This part carries a 90 kg floor machine on fresh screed while the machine lifts, moves forward or turns. Average pressure must stay under 10 kPa, though the rim may see 34 kPa at a stroke's end, and no edge may cut the surface.

Take its centre as datum. Above it sits a slewing ring, 183 mm across, with eight M6 threads on a 156 mm circle. A switch looks down for a steel target 140 mm to the right, seen from the front. The soles of the frame begin 197 mm to each side.

In front, a fixed plate 106 mm wide reaches almost to the floor; its rear face is 196 mm ahead at mid-stroke. The part turns 90° each way at mid-stroke. Unturned, it also runs 60 mm forward, past that plate.

Wet cement all round. 30 a year.

A disc gives the same support in every direction. At 386 mm across its radius is 193 mm, so it turns 3 mm clear of the front plate and 4 mm clear of the soles. For the forward stroke a notch 114 mm wide starts 132 mm ahead of the centre, which leaves 4 mm behind and beside the plate. About 0.108 m² remains on the floor: 883 / 0.108 = 8.2 kPa.

It is laser-cut from 6 mm aluminium 6061-T6, which needs no tooling. Beyond the ring, a 101 mm strip that doubles in width sees under 0.034 x 101² / 6 = 58 MPa.

The lower edge has a 2 mm bevel all round, notch included, so it leaves no sharp line. All nine M6 holes are countersunk from below, because a screw head would print into the screed. Eight hold the ring, and the ninth takes a steel screw as the switch's target.

Wet cement eats slowly at bare aluminium, as it does at an aluminium screed board. The foot must therefore be rinsed before the cement dries, at the latest after each day's work, and replaced once the screw heads stand proud of its face.

CAD program (build123d, mm):

```python
"""Foot. Lies under the centre of mass and carries the machine while it steps or turns; its bevel leaves no edge in the screed"""

import math
from dataclasses import dataclass
from build123d import *

Z = Vector(0, 0, 1)
PITCH = {3: 0.5, 4: 0.7, 5: 0.8, 6: 1, 8: 1.25, 10: 1.5}
CLEARANCE = {3: 3.4, 4: 4.5, 5: 5.5, 6: 6.6, 8: 9, 10: 11}
COUNTERBORE = {4: 8, 5: 10, 6: 11, 8: 18}
SINK = 2.24  # head of ISO 10642 over its thread
LEAD_IN = 0.5
FOOT_Y, FOOT_D, FOOT_T, FOOT_BEVEL, FOOT_PLAY = 196, 386, 6, 2, 4
SLEW_OUTER_CIRCLE = 156
SWIVEL_SENSOR = (140, 0)
CENTRE_X = 53
STEP = 60


@dataclass
class Holes:
    """A row of like holes: their mouths, the way that the drill goes, and how deep.
    kind: clear, sunk or bored (for a screw of that size), tapped (through), blind (tapped so deep), plain, dowel (reamed), seat (bored)."""

    kind: str
    size: float
    at: list
    way: Vector
    depth: float
    fine: float = 0
    through: bool = True

    @property
    def pitch(self):
        return self.fine or PITCH[self.size]

    @property
    def head_depth(self):
        return self.size + 0.5 if self.kind == "bored" else 0


def under(kind, size, points, depth, through=True):
    """Holes that enter a plate from its face at z = 0."""
    return Holes(kind, size, [(u, v, 0) for u, v in points], Z, depth, 0, through)


def drill(*rows):
    """Cuts rows of holes from the part that is being built."""
    sunk = dict(align=(Align.CENTER, Align.CENTER, Align.MIN), mode=Mode.SUBTRACT)
    for row in rows:
        with Locations(*[Plane(p, z_dir=row.way) for p in row.at]):
            Cylinder((CLEARANCE[row.size] if row.kind in ("clear", "sunk", "bored") else row.size) / 2, row.depth, **sunk)
            if row.kind == "sunk":
                Cone(SINK * row.size / 2, row.size / 2, (SINK - 1) * row.size / 2, **sunk)
            elif row.kind == "bored":
                Cylinder(COUNTERBORE[row.size] / 2, row.head_depth, **sunk)
            elif row.kind == "blind":
                Cylinder(round(row.size - row.pitch, 1) / 2, row.depth + 3 * row.pitch, **sunk)
            elif row.kind == "seat":
                Cone(row.size / 2 + LEAD_IN, row.size / 2, LEAD_IN, **sunk)


def polar(radius, angle, centre=(0, 0)):
    return centre[0] + radius * math.cos(math.radians(angle)), centre[1] + radius * math.sin(math.radians(angle))


def ring(diameter, count, start=0, centre=(0, 0)):
    return [polar(diameter / 2, start + 360 * k / count, centre) for k in range(count)]


FOOT_HOLES = dict(ring=under("sunk", 6, ring(SLEW_OUTER_CIRCLE, 8), FOOT_T), flag=under("sunk", 6, [SWIVEL_SENSOR], FOOT_T))


def foot_outline():
    """The notch lets the foot run forward, toward -y, round the fixed plate in front."""
    with BuildSketch(mode=Mode.PRIVATE) as sketch:
        Circle(FOOT_D / 2)
        with Locations((0, STEP + FOOT_PLAY - FOOT_Y)):
            Rectangle(2 * (CENTRE_X + FOOT_PLAY), FOOT_D, align=(Align.CENTER, Align.MAX), mode=Mode.SUBTRACT)
        fillet([v for v in sketch.vertices() if v.Y < -1], 2 * FOOT_PLAY)
    return sketch.sketch


with BuildPart() as part:
    extrude(foot_outline(), FOOT_T, Z)
    chamfer(part.faces().sort_by(Axis.Z)[0].edges(), FOOT_BEVEL)
    drill(*FOOT_HOLES.values())

result = part.part
```
